- Two of these end the swing of a breaker's bell crank: one holds an adjustable stop for "open", the other a rubber buffer for "closed".
- Datum: the flat top of a steel beam 150 mm wide, on its centre line. The beam's long edges are rounded by 10 mm, which leaves 130 mm flat. The crank's tail strikes along the beam, 65 mm above the top.
- Beside the beam stand two steel cheeks, 150 mm apart inside. Where the lugs go, the cheeks end 75 mm above the datum.
- Stop: an M12 bolt, set by turning and then locked with a nut.
- Buffer: 40 mm across, with an M12 stud 20 mm long; its whole back needs support.
- Load: 3.7 kN held all the time the breaker is open, with shocks above that at each of 3,000 operations.
- 400 a year.

Both stops use an M12 thread at the same height, so one lug serves for either. It is a steel plate 20 mm thick, laser cut, then drilled and tapped.

The plate stands across the beam and fills the 150 mm between the cheeks. It can be welded along its foot and up both sides, to 75 mm, where the cheeks end. From there its top slopes in to a crest 26 mm above the thread, which backs the whole buffer with 6 mm to spare.

Even if the foot alone held it, the standing load would cause only 28 MPa: 3.7 kN × 65 mm over a section modulus of 8,700 mm³ (130 × 20² / 6, for the 130 mm that stand on the beam's flat). The rest is reserve for the shocks. The thickness also takes the buffer's full 20 mm stud. The thread is masked when the frame is painted.

The model, in FreeCAD:

```python
"""Stop lug. The origin is on the thread's axis, 65 above the beam's top; Y points up and Z along the beam."""

import FreeCAD as App
import Part
from FreeCAD import Vector

RAIL = 63
BOX_Z = 480
BEAM_W = 150
BEAM_H = 50
BEAM_Z = BOX_Z + RAIL
BEAM_TOP = BEAM_Z + BEAM_H
LUG_T = 20
BUFFER_Z = 658
LUG_SHOULDER = BUFFER_Z + 10

thread = 12
top = 26

half = [(BEAM_W / 2, BEAM_TOP - BUFFER_Z), (BEAM_W / 2, LUG_SHOULDER - BUFFER_Z), (28, top)]
points = [Vector(u, v, 0) for u, v in half + [(-u, v) for u, v in reversed(half)]]
piece = Part.Face(Part.makePolygon(points + points[:1])).extrude(Vector(0, 0, LUG_T))

corners = [
    e for e in piece.Edges
    if abs(abs(e.CenterOfMass.x) - 28) < 0.001 and abs(e.CenterOfMass.y - top) < 0.001
]
piece = piece.makeFillet(15, corners)
piece = piece.cut(Part.makeCylinder(thread / 2, LUG_T))

result = piece
Part.show(result)
```
